- Visible trim on top of a small cleaning robot. It fills the rear half of the gap between a square panel and the shell; a folding handle fills the front half.
- Datum: floor and robot's middle, +y to the rear, in mm. Top face flush at z 68.
- Inside: panel 99 square, corners R7. At (-20, 49.5) a moulding stub 8 wide stands out of it, up to z 62.
- Outside: shell opening 127 square, corners R24.5; below its lip stands a rim of the deck, 126.8 square inside.
- Below: deck at z 60.7, with round wells 6.1 across and 3.2 deep at (±56.5, 19) and (0, 56.5). Screws 2.6 x 8 come up through them, in holes of 2.9.
- Handle: round knuckles of radius 3.5 about y -3.5, z 64.5. Behind them, tails 9 wide at x ±56.5 reach y 8.5 and z 65.8 and swing downwards.
- Handled daily, indoors; scuffs show.
- Yearly need: 50,000.

This is a cosmetic part with tight gaps on both sides, so it is moulded in coloured ABS and needs no paint.

The U-shaped bar is 13.4 mm wide at its foot, which leaves 0.3 mm to the panel and 0.2 mm to the deck's rim. It is cored from below to 1.6 mm sides and a 1.8 mm top, because a solid bar 7.3 mm high would sink.

The hollow runs out through both ends. The handle's tails lie in there when it is folded and swing out downwards. The ends clear the round knuckles by 0.4 mm and lean away towards the top.

Three bosses reach 3.2 mm below the edge into the deck's wells and take the screws from below, so no screw shows. They only lead the frame in: 5.5 mm across, they have 0.3 mm of play all round in the wells, more than the 0.2 mm to the rim. The screws centre it, with 0.15 mm all round in the deck's holes. A notch 11 mm wide and 2 mm high clears the panel's gate stub. The top edges are rounded by 0.6 mm.

The part in build123d (millimetres):

```python
"""Frame."""

from math import radians, tan
from build123d import *

DRAFT = 1
SHUT_OFF = 3  # where the halves of a mould slide on each other
WALL = 1.8
INSIDE_R = 0.5
PILOT_D = 2.1
BOSS_D = 5.5
TOP = 68
CORE = 39
OPENING_R = 24.5
OPENING = CORE + OPENING_R
GAP = 0.3
PANEL_HALF = 49.5
PANEL_R = 7
FRAME_T, FRAME_WALL, FRAME_EDGE = 7, 1.6, 0.6
PIVOT_Y = -3.5
ARM_X = (OPENING + PANEL_HALF) / 2
PANEL_GATE_X, PANEL_GATE_W = -20, 8
DECK_Z = TOP - FRAME_T - GAP
SEAT_Z = 57.5
FRAME_SCREWS = [(ARM_X, 19), (-ARM_X, 19), (0, ARM_X)]


def level(z):
    return Plane.XY.offset(z)


def lean(height, angle=DRAFT):
    return abs(height) * tan(radians(angle))


def turned(*outline):
    """A body of revolution about z, from its corners (radius, z)."""
    with BuildPart() as body:
        with BuildSketch(Plane.XZ):
            Polygon(*outline, align=None)
        revolve(axis=Axis.Z)
    return body.part


def boss(mouth, root, depth):
    """A screw boss from its mouth to its root, with a pilot hole and a lead-in."""
    way = 1 if root > mouth else -1
    r, pilot, floor = BOSS_D / 2, PILOT_D / 2 + 0.02, mouth + way * depth
    return turned((pilot + 0.3, mouth), (r - 0.3, mouth), (r, mouth + way * 0.3), (r + lean(root - mouth, 0.7), root), (0, root),
                  (0, floor), (pilot - lean(depth, 0.6), floor), (pilot, mouth + way * 0.6))


def frame_half(inset, end, side, bottom, top, middle=0):
    """Half of the ring between panel and shell, on one side of y = end, with draft all round."""
    outer, inner = OPENING - GAP - inset, PANEL_HALF + GAP + inset
    with BuildPart() as half:
        with BuildSketch(level(bottom)):
            with Locations((0, middle)):
                RectangleRounded(2 * outer, 2 * outer, outer - CORE)
                RectangleRounded(2 * inner, 2 * inner, PANEL_R + GAP + inset, mode=Mode.SUBTRACT)
        extrude(amount=top - bottom, taper=DRAFT)
        split(bisect_by=Plane((0, end, bottom), z_dir=(0, side, -lean(1, SHUT_OFF))))
    return half.part


FRAME_END = PIVOT_Y + FRAME_T / 2 + 0.2


def frame_skin():
    with BuildPart() as skin:
        add(frame_half(0, FRAME_END, 1, DECK_Z, TOP))
        fillet(skin.edges().group_by(Axis.Z)[-1], FRAME_EDGE)
    return skin.part


with BuildPart() as hollow:  # cored from below, and open at the ends for the handle's tails
    add(frame_half(FRAME_WALL, FRAME_END - 2, 1, DECK_Z, TOP - WALL))
    fillet(hollow.edges().group_by(Axis.Z)[-1], INSIDE_R)
with BuildPart() as frame:
    add(frame_skin())
    add(hollow.part, mode=Mode.SUBTRACT)
    with Locations(*FRAME_SCREWS):
        add(boss(SEAT_Z, TOP - WALL + 0.5, TOP - WALL - SEAT_Z))
    with BuildSketch(level(DECK_Z)):  # gap for the stub of the panel's gate
        with Locations((PANEL_GATE_X, PANEL_HALF + 1)):
            Rectangle(PANEL_GATE_W + 3, 3 * FRAME_WALL)
    extrude(amount=2, taper=SHUT_OFF, mode=Mode.SUBTRACT)

result = frame.part
```
